Keeps the mounting screw of a bolt-on breaker from falling into the panel.

- Datum: screw's centre on the front face of the terminal foot; x forwards, y towards the load end.
- Foot: 12.4 mm wide; it turns forwards with a 1.6 mm inside radius, and its upper face is then at y 8.1.
- Screw: 4.83 mm thread, pitch 0.794; under the head a neck, 3.8 mm across and 2 mm long. A conical washer 1.2 mm high lies between head and retainer.
- The screw must turn freely when captive, and draw back 6 mm.
- Case: starts at x 11.8, with a slot on the foot's forward leg 12.0 mm wide, 0.55 mm high and ending at x 24.3.
- The part stays in the clamped joint.
- 600,000 a year.

The slot is only 0.55 mm high, so a thin strip must both hold the screw and guide it. I choose 301 stainless spring steel, 0.3 mm thick and 11.6 mm wide: springy, and rustproof without plating.

It is an L that nests in the foot's corner, with a 1.3 mm inside radius to match. The long leg reaches 17.8 mm forwards, so 6 mm sits in the case at rest. Drawn back by 6 mm, it still has 0.5 mm to the slot's end.

A window leaves two tongues, each 4.4 mm wide, with tips 4.2 mm apart. The 4.83 mm thread can be wound through them. They then drop into the 3.8 mm neck, where the screw turns freely but cannot fall out.

The upper corners have a 2.5 mm radius. A progressive die cuts the window and makes the single bend.

The model, in CadQuery:

```python
"""Screw retainer.

The brief's datum lies at (68.8, 84.2, 0) here; X runs backwards and Y away from the load end,
both opposite to the brief's x and y.
"""

import cadquery as cq

STRAP_T = 1.6
FOOT_R = 1.6
FOOT_X = 68.8
STRAP_Y = 74.5
SCREW_Y = 84.2
CLIP_T = 0.3
CLIP_W = 11.6
CLIP_TOP = 89
CLIP_END = 51
CLIP_GAP = 4.2
CLIP_CORNER = 2.5
CLIP_WINDOW = [(-4.4, -3), (4.4, -3), (4.4, -2.2), (CLIP_GAP / 2, -2.2), (CLIP_GAP / 2, 2.2), (4.4, 2.2), (4.4, 3),
               (-4.4, 3), (-4.4, 2.2), (-CLIP_GAP / 2, 2.2), (-CLIP_GAP / 2, -2.2), (-4.4, -2.2)]

clip = (
    cq.Workplane("XY")
    .moveTo(FOOT_X, CLIP_TOP)
    .lineTo(FOOT_X, STRAP_Y + STRAP_T + FOOT_R)
    .tangentArcPoint((FOOT_X - FOOT_R, STRAP_Y + STRAP_T), relative=False)
    .lineTo(CLIP_END, STRAP_Y + STRAP_T)
    .lineTo(CLIP_END, STRAP_Y + STRAP_T + CLIP_T)
    .lineTo(FOOT_X - FOOT_R, STRAP_Y + STRAP_T + CLIP_T)
    .tangentArcPoint((FOOT_X - CLIP_T, STRAP_Y + STRAP_T + FOOT_R), relative=False)
    .lineTo(FOOT_X - CLIP_T, CLIP_TOP)
    .close()
    .extrude(CLIP_W / 2, both=True)
    .edges("|X").edges(">Y").fillet(CLIP_CORNER)
)

# the screw is wound through two tongues, which drop into its neck
window = (
    cq.Workplane(cq.Plane(origin=(FOOT_X, SCREW_Y, 0), xDir=(0, 0, 1), normal=(-1, 0, 0)))
    .polyline(CLIP_WINDOW).close()
    .extrude(CLIP_T, both=True)
)

result = clip.cut(window)
```
